We need the cross rails for the door side of a robot's welded floor stand, one at the top and one at the bottom: 300 a year.

Each closes the 1,000 mm gap between two posts of 120 x 120 mm. Its front face lies 8 mm behind the posts' front, so that sheet cladding sits within them, and it may be as deep as the posts allow. The upper rail also supports the stand's 25 mm top plate. At worst the robot presses on it there with 10 kN at each of two places, 350 mm either side of the middle.

The door is a 3 mm sheet with holes for M6 screws, 712 mm apart and centred, on a line 50 mm from the plate that the rail touches. It is taken off often, from the front only. Dusty halls, painted after welding.

A rail that is welded at both ends and reached only from the front must hold the door's threads in its own wall.

I take S235 hollow section, 80 deep x 100 high with a 6 mm wall, sawn to 1,000 mm. It welds readily to the posts. At 100 high, its middle line falls on the door's screws, 50 mm from the plate, whichever end of the stand it serves.

The load asks little. 10 kN at 150 mm from each post gives 1.5 kN m; the section modulus, with the rounded corners, is about 52 cm³, so the stress is 29 MPa. The wall is set by the screws instead: two M6 holes, 356 mm either side of the middle, are tapped straight through it and get six full turns of thread. That saves weld nuts, which nobody could replace inside a closed tube.

CAD program (CadQuery, mm):

```python
"""Door rail."""

import cadquery as cq

PEDESTAL = 1240
POST = (120, 120, 5, 10)  # width, height, wall, corner
DOOR_RAIL = (80, 100, 6, 12)  # the rail's wall takes a thread
BEAM_LENGTH = PEDESTAL - 2 * POST[0]
DOOR_SCREWS = [(-356, 0), (356, 0)]
SCREW_D = 6  # tapped


def box_tube(section, length):
    """A hollow section along x, centred: its width lies along y."""
    w, h, wall, r = section
    outer = cq.Workplane("XY").box(length, w, h).edges("|X").fillet(r)
    inner = cq.Workplane("XY").box(length, w - 2 * wall, h - 2 * wall).edges("|X").fillet(r - wall)
    return outer.cut(inner)


holes = (
    cq.Workplane("XZ", origin=(0, -DOOR_RAIL[0] / 2, 0))
    .pushPoints(DOOR_SCREWS)
    .circle(SCREW_D / 2)
    .extrude(-(DOOR_RAIL[2] + 1))
)

rail = box_tube(DOOR_RAIL, BEAM_LENGTH).cut(holes)

result = rail
```
